This folding pull opens a freezer drawer, with 2,000 needed a year. It turns in two bearings on the drawer's flat front, each 10 mm wide and 4 mm clear inside. Their middles lie 43 mm each side of the centre line and 63.5 mm above the front's lower edge, with the axis 2 mm off the surface. A label plate, 2.4 mm thick, fills the space 35 mm to each side from 43 to 76 mm up, and must stay readable. Below it the front has an opening 99 mm wide, from 25 to 40 mm up. When dropped, the pull may stand out 20 mm from the front and must still let a fingertip behind it. It swings up at least 90° and takes a 100 N tug without staying bent, from −86 °C to a 121 °C autoclave.

Half the tug at each bearing, 43 mm from the middle, bends the grip with 50 × 43 = 2,150 N·mm. In 3.5 mm wire that is 511 MPa, far beyond soft stainless, so I use hard-drawn 301. It needs no coating and fits the 4 mm bearings.

The bail is 107 mm wide between wire centres. Its arms pass outside the bearings and locate it sideways, and the pins turn inward 16.5 mm, ending 2 mm short of the label plate. The grip hangs 25 mm below the axis, under the label and in front of the opening.

Each arm drops 13 mm from the axis, then cranks outward by 20°. The knees rest on the front while the grip stays about 4 mm off it, and the opening gives the fingertip more depth. The bail stands out less than 8 mm.

A CNC bender makes the six bends, at 7 mm centreline radius, twice the wire, to avoid cracking it. The ends are chamfered 0.3 mm to take off the sharp edge.

CAD program (CadQuery, mm):

```python
"""Handle. A bail about the x axis; the crank in its arms holds the grip off the drawer front."""

from math import cos, radians, sin
import cadquery as cq

WIRE, WIRE_CHAMFER = 3.5, 0.3
WIRE_BEND = 2 * WIRE  # the least for spring wire
HANDLE_W, PIN, KNEE, SHIN, CRANK = 107, 16.5, 13, 13, 20
GRIP_OUT, GRIP_DROP = SHIN * sin(radians(CRANK)), KNEE + SHIN * cos(radians(CRANK))

arm = HANDLE_W / 2
half = [(arm - PIN, 0, 0), (arm, 0, 0), (arm, 0, -KNEE), (arm, -GRIP_OUT, -GRIP_DROP)]
path = cq.Wire.makePolygon(
    [cq.Vector(*p) for p in half] + [cq.Vector(-x, y, z) for x, y, z in reversed(half)]
).fillet(WIRE_BEND)

handle = (
    cq.Workplane("YZ", origin=(arm - PIN, 0, 0))
    .circle(WIRE / 2)
    .sweep(path)
    .faces("%PLANE")
    .edges()
    .chamfer(WIRE_CHAMFER)
)

result = handle
```
